At the bottom of a round indoor recycling bin, this piece carries the whole load of about 800 N and must keep up to 2 litres of spilled drink off the floor; 150 are needed a year. From its centre, with the front at −y, it takes three upright 10 × 30 mm tubes centred 291.7 mm out at right, left and rear (30 mm side tangential), four M8 foot nuts, closed at the top, with 10.4 mm pilots at 268 mm radius at right, left, front and rear, a 3 mm upright rib along x = 0 with 30 mm long tabs at y = ±150, eight runner pins at x = ±35 and ±200, y = ±80, and an 11 mm high kerb of 294.5 mm outside radius. Shoes and mops touch its edge, which must stay within 305 mm of the centre.

This piece has to be a floor, a frame member and the bottom of a tray for liquid at once, so it is one flat disc of 3 mm 304, laser cut, which stands wet waste and welds well. At 300 mm radius it reaches past the kerb and leaves 3 mm of metal outside each tube's slot.

The tubes stand in slots 0.4 mm larger than themselves, and the foot nuts' pilots in 10.5 mm holes. The rib's tabs get slots of 3.2 × 30.2 mm. Each opening locates its piece for welding and is then closed by the seam, and the nuts' closed tops shut off their threads, so the tray stays tight. The runner pins are welded on the surface and need no holes. The tubes' bores stay open downward and vent through the slots.

The disc is too large to tumble, so a brush breaks its outer edge by 0.3 mm for the shoes and hands that meet it.

CAD program (CadQuery, mm):

```python
"""Base plate. The floor of the drip pan: nuts, posts and the rib's tabs are welded tight in its holes."""

import math
import cadquery as cq

PLATE = 3  # frame plates
EDGE_BREAK = 0.3  # brushed onto the cut edges that a hand meets, where the piece is too large to tumble
BODY_R = 300
FOOT_CIRCLE_R = 268
WELD_NUT_PILOT = 10.5
RIB_TAB = 30
RIB_TAB_Y = 150
POST_W = 30
POST_D = 10
POST_CORNER = 3
PAD, PAD_OUT = (20, 40, 2), 298.7  # pads on the posts' outer faces: width, height and thickness; their outer faces' distance from the centre
POST_OUT = PAD_OUT - PAD[2]
POST_MID = POST_OUT - POST_D / 2
POST_ANGLES = (0, 180, 90)  # right, left, rear
POST_PLAY = 0.4  # in their slots, over the whole width and depth


def polar(radius, angle):
    return radius * math.cos(math.radians(angle)), radius * math.sin(math.radians(angle))


FEET = [polar(FOOT_CIRCLE_R, 90 * k) for k in range(4)]

plate = (
    cq.Workplane("XY")
    .circle(BODY_R)
    .extrude(PLATE)
    .edges("%CIRCLE")
    .chamfer(EDGE_BREAK)
    .faces(">Z")
    .workplane(origin=(0, 0, 0))
    .pushPoints(FEET)
    .circle(WELD_NUT_PILOT / 2)
    .cutThruAll()
    .pushPoints([(0, -RIB_TAB_Y), (0, RIB_TAB_Y)])
    .rect(PLATE + 0.2, RIB_TAB + 0.2)
    .cutThruAll()
)

# the posts stand in these, and vent through them
post_slot = (
    cq.Workplane("XY")
    .box(POST_D + POST_PLAY, POST_W + POST_PLAY, 3 * PLATE)
    .edges("|Z")
    .fillet(POST_CORNER)
    .translate((POST_MID, 0, PLATE / 2))
)
for angle in POST_ANGLES:
    plate = plate.cut(post_slot.rotate((0, 0, 0), (0, 0, 1), angle))

result = plate
```
